Two doors meet over a chip in a test socket and press it down. This part is the body of one door, carrying a plastic pad beneath. Mm from the chip's centre: x along the hinge, y towards it, z from the part's underside.

- Load: 65 N upward from the pad, spread over x = ±12.
- Pins, 1.96 in diameter, along x on both sides: one pair at y 8, z 3.7, the other at y 3.5, z 7.5. Links run outside x = ±25.6. The door must rock 2.8° on the first pair, all of it one way from the shut position, inner edge down, so that the pad lies flat.
- Pad: 38.4 wide, y 0.3 to 16, with 1.1 pegs at (±11, 2.6), (±17.3, 2.6), (±17.3, 7.5), (±17.3, 14.4), (0, 14.4) and (±6, 14.4). The outer eight are melted over, flush.
- A pedestal 14 square passes down the centre.
- Holes for a heat sink: 1.6 at (±21.4, 2.6) and (±21.4, 13.2), 2.8 at (±21.4, 7.5).
- Opened 86° about y 19.2, z 0, its rear passes 3.5 mm screw heads at (±19.6, 23.3).
- 125 °C; 1,000 a year.

A flat sheet would bend too easily across 50 mm, and the pins need walls to sit in. One bent piece gives both: 1 mm stainless, laser cut, with side flanges 10 mm high for the pins and a rear flange of 5.5 mm as a stiffener. The inside bend radius is 1 mm. The side flanges stop short of the rear one, so the corners need no joint.

The rear flange is cut down over the last 5 mm at each end to pass the screw heads, which leaves 2.2 mm of height there. That is the weakest section: 32 N at the pin, 7.9 mm away, gives about 160 MPa. Quarter-hard sheet has 515 MPa.

The rocking pair has 2 mm holes. The other holes are 2.25 mm, so the pin has 0.145 mm either way at a radius of 5.9 mm, which makes 2.8° in all. These holes are centred at y 3.59, z 7.61, 0.14 mm off the shut door's pins, so that all of it goes inner edge down. The half-window makes an opening of 14.8 x 15.8 mm with the opposite door. Peg holes are 1.2 mm, countersunk to 1.8 mm for the melted heads.

The rocking pair's holes, the 2.8 mm holes in the floor and the cuts at the rear flange's ends all come within 1 mm of a bend. They are made after bending, because in the flat blank the bend would pull them out of shape. The 2.25 mm holes are drilled in the same setting as the rocking pair's, because 0.1 mm between the two pairs would shift the rock by 1°.

CAD program (CadQuery, mm):

```python
"""Pressure plate."""

import cadquery as cq

SIDES = (1, -1)


def four(x, y):
    return [(x, y), (-x, y), (-x, -y), (x, -y)]


def row(count, pitch):
    return [round((i - (count - 1) / 2) * pitch, 3) for i in range(count)]


STOPS = four(19.6, 23.3)
NOSE_PIN = (3.5, 23.5)
MIDDLE_PIN = (8, 19.7)
ROCK, ROCK_HOLE = 2.8, 2.25  # each plate rocks on its middle pins, as far as wider holes round the nose pins allow
ROCK_HOLE_AT = (
    cq.Location((*MIDDLE_PIN, 0), (0, 0, 1), -ROCK / 2)
    * cq.Location((NOSE_PIN[0] - MIDDLE_PIN[0], NOSE_PIN[1] - MIDDLE_PIN[1], 0))
).toTuple()[0]
PLATE_X, PLATE_Y, PLATE_Z, SEAM, SHEET_T, WINDOW = 25.5, 18.4, 16, 0.3, 1, (14.8, 15.8)
SIDE_FLANGE_H, BACK_FLANGE_H, BACK_FLANGE_X, CORNER_RELIEF = 10, 5.5, 22, 2.5
STOP_NOTCH = (5, 3.3)  # the open door's flange passes the stop screws
PEGS = [(s * x, y) for s in SIDES for x, y in ((11, 2.6), (17.3, 2.6), (17.3, 7.5), (17.3, 14.4))]
LOCATORS = [(x, PEGS[-1][1]) for x in row(3, 6)]
PEG_HOLE = 1.2
PEG_HEAD = 1.8
SINK_HOLES = [(s * 21.4, y, d) for s in SIDES for y, d in ((2.6, 1.6), (7.5, 2.8), (13.2, 1.6))]
PIN_HOLE = 2
PLATE_PIN_HOLES = [(*MIDDLE_PIN, PIN_HOLE), (ROCK_HOLE_AT[0], ROCK_HOLE_AT[1], ROCK_HOLE)]
ON_FLOOR = (True, True, False)
FROM_FRONT = (True, False, False)

# floor and side flanges
depth = PLATE_Y - CORNER_RELIEF - SEAM
across = (
    cq.Workplane("XY", origin=(0, SEAM, 0))
    .box(2 * PLATE_X, depth, SIDE_FLANGE_H, centered=FROM_FRONT)
    .edges("|Y and <Z")
    .fillet(2 * SHEET_T)
    .cut(
        cq.Workplane("XY", origin=(0, SEAM, SHEET_T))
        .box(2 * (PLATE_X - SHEET_T), depth, 2 * SIDE_FLANGE_H, centered=FROM_FRONT)
        .edges("|Y and <Z")
        .fillet(SHEET_T)
    )
)

# back flange
along = (
    cq.Workplane("XY", origin=(0, PLATE_Y - CORNER_RELIEF, 0))
    .box(2 * BACK_FLANGE_X, CORNER_RELIEF, BACK_FLANGE_H, centered=FROM_FRONT)
    .edges("|X and <Z and >Y")
    .fillet(2 * SHEET_T)
    .cut(
        cq.Workplane("XY", origin=(0, -SHEET_T, SHEET_T))
        .box(2 * BACK_FLANGE_X, PLATE_Y, PLATE_Y, centered=FROM_FRONT)
        .edges("|X and <Z and >Y")
        .fillet(SHEET_T)
    )
)

plate = (
    across.union(along)
    .cut(cq.Workplane("XY").box(*WINDOW, SHEET_T, centered=ON_FLOOR))
    .cut(
        cq.Workplane("XY", origin=(0, PLATE_Y, BACK_FLANGE_H))
        .pushPoints([(x, 0) for x, _ in STOPS[:2]])
        .rect(STOP_NOTCH[0], 3 * SHEET_T)
        .extrude(-STOP_NOTCH[1])
    )
)

floor_top = cq.Workplane("XY", origin=(0, 0, SHEET_T))
plate = plate.copyWorkplane(floor_top).pushPoints(PEGS + LOCATORS).cskHole(PEG_HOLE, PEG_HEAD, 90)
for x, y, d in SINK_HOLES:
    plate = plate.copyWorkplane(floor_top).pushPoints([(x, y)]).hole(d)
for y, z, d in PLATE_PIN_HOLES:
    plate = plate.cut(
        cq.Workplane("YZ").center(y, z - PLATE_Z).circle(d / 2).extrude(PLATE_X + SHEET_T, both=True)
    )

result = plate
```
